The scanner slot round a delivery robot's nose needs a ceiling. Take the underside of the tower's steel floor as datum and measure downward; x runs from the drive axle toward the tail. The slot's top edge in the outer shell is 39 mm down, and the spinning scanner head reaches up to 42.5 mm. From x = −80 to −47 on both flanks the shell's opening rises to 23 mm, and there the ceiling must close the view too. The shell is 3 mm thick, 460 × 420 mm outside, with 70 mm corners and its nose and tail bowed outward to a 2000 mm radius. The slot's back wall runs across at x = −130 and slants to x = −45 at the flanks, starting from y = ±55. Cables pass above the ceiling. The tower floor may be drilled, and is fitted before the shell. Only its own weight and a wiping hand load it. 1,000 a year.

The ceiling must be flat below and close the raised ends of the opening. I make it a shallow dish in dark ABS, injection moulded. The 2.5 mm plate has its underside 39 mm down, 3.5 mm above the scanner head. A rim follows the inside of the shell and rises 19 mm, 3 mm past the top of the raised openings, so no cable shows there. It also stiffens a wide, thin plate. At its top it stands 0.3 mm from the shell. The rear edge follows the slot's back wall and has no rim, so cables can pass.

It has to hang from the tower floor, since the slot below must stay empty. Four bosses end 25 mm under the floor, the length of a stock spacer. Each takes an M4 insert 8 mm long, because the ceiling may come off for service and a thread cut in ABS would wear.

CAD program (build123d, mm):

```python
"""Slot roof. Here z runs upward from the ground; the underside of the tower floor is at z = 271.96."""

import math
from functools import cache
from build123d import *

SIDES = (-1, 1)
UP, DOWN = (0, 0, 1), (0, 0, -1)
STANDING = (Align.CENTER, Align.CENTER, Align.MIN)


def pairs(*points):
    """Each point on the left and on the right."""
    return [(x, side * y) for side in SIDES for x, y in points]


def polar(radius, angle, centre=(0, 0)):
    return (centre[0] + radius * math.cos(math.radians(angle)), centre[1] + radius * math.sin(math.radians(angle)))


PLATE = 3.04
SKIN = 3
WALL = 2.5
DRAFT = 1
GAP = 0.3
CLEAR = {3: 3.4, 4: 4.5, 5: 5.5, 6: 6.6}  # ISO 273 medium
INSERT_D, INSERT_L, INSERT_BOSS, SPACER_L = 5, 8, 9, 25
LENGTH, CORNER = 460, 70
WIDTH, BOW = 420, 2000
CORNER_Y = WIDTH / 2 - CORNER
BOW_X = LENGTH / 2 - BOW
BOW_ANGLE = math.degrees(math.asin(CORNER_Y / (BOW - CORNER)))
CORNER_X = polar(BOW - CORNER, BOW_ANGLE, (BOW_X, 0))[0]
FLOOR_Z = 275
SLOT_TOP = 233
NOTCH_TOP = 249
VEE = ((-130, 55), (-45, 208))  # back wall of the lidar slot, for a fan of 240 degrees
SLOT_ROOF_SCREWS = pairs((-208, 45), (-150, 150))
CHEEK = ((186, 176), (207, 122))
X = (1, 0, 0)


def facing(point, normal, across=None):
    """A place at the point, with its z along the normal."""
    return Location(Plane(origin=point, x_dir=across, z_dir=normal))


def level(points, z, normal=UP):
    return [facing((x, y, z), normal, X) for x, y in points]


def pegs(places, d, height, draft=0, mode=Mode.ADD):
    """Round bosses that are d across at each place and widen along its z."""
    with Locations(*places):
        if draft:
            Cone(d / 2, d / 2 + height * math.tan(math.radians(draft)), height, align=STANDING, mode=mode)
        else:
            Cylinder(d / 2, height, align=STANDING, mode=mode)


def insert_holes(tips, depth):
    """Seats of heat-set inserts, cored on toward the wall."""
    pegs(tips, INSERT_D, INSERT_L, mode=Mode.SUBTRACT)
    pegs([tip * Pos(0, 0, INSERT_L) for tip in tips], CLEAR[4], depth - INSERT_L, -DRAFT / 2, Mode.SUBTRACT)


@cache
def plan(inset=0, cheeks=False):
    """The robot's outline from above; with cheeks, its corners over the doors are cut away."""
    r, x, y = CORNER - inset, LENGTH / 2 - inset, WIDTH / 2 - inset
    corner = [polar(r, a, (CORNER_X, CORNER_Y)) for a in (45, BOW_ANGLE)]
    cheek = [(a - 1.4 * inset, b - 0.4 * inset) for a, b in CHEEK]
    with BuildSketch() as outline:
        with BuildLine():
            for end, (mid, tip) in ((-1, corner), (1, cheek if cheeks else corner)):
                ThreePointArc((end * tip[0], -tip[1]), (end * x, 0), (end * tip[0], tip[1]))
                for side in SIDES:
                    ThreePointArc((end * CORNER_X, side * y), (end * mid[0], side * mid[1]), (end * tip[0], side * tip[1]))
            for side in SIDES:
                Line((-CORNER_X, side * y), (CORNER_X, side * y))
        make_face()
    return outline.face()


def stack(shape, *rows):
    """A solid with straight walls through shape(value) at each (z, value)."""
    return Solid.make_loft([shape(value).outer_wire().moved(Pos(0, 0, z)) for z, value in rows], ruled=True)


@cache
def lidar_fan(back=0):
    """What lies ahead of the slot's back wall, shifted back by that much."""
    (x0, y0), (x1, y1) = VEE
    half = [(x0 + back, y0), (x1 + back, y1), (x1 + back, WIDTH), (-LENGTH, WIDTH)]
    return Face(Wire.make_polygon(half + [(x, -y) for x, y in half[::-1]]))


top, fit, tips = NOTCH_TOP + 3, SKIN + GAP, level(SLOT_ROOF_SCREWS, FLOOR_Z - PLATE - SPACER_L, DOWN)
reach = FLOOR_Z - PLATE - SPACER_L - SLOT_TOP - WALL
with BuildPart() as roof:
    add(stack(plan, (SLOT_TOP, fit + 0.4), (top, fit)))
    add(stack(plan, (SLOT_TOP + WALL, fit + WALL + 0.4), (top, fit + WALL)), mode=Mode.SUBTRACT)
    add(stack(lidar_fan, (SLOT_TOP, SKIN), (top, SKIN + 0.5)), mode=Mode.INTERSECT)
    pegs(tips, INSERT_BOSS, reach + GAP, DRAFT / 2)
    insert_holes(tips, reach)

result = roof.part
```
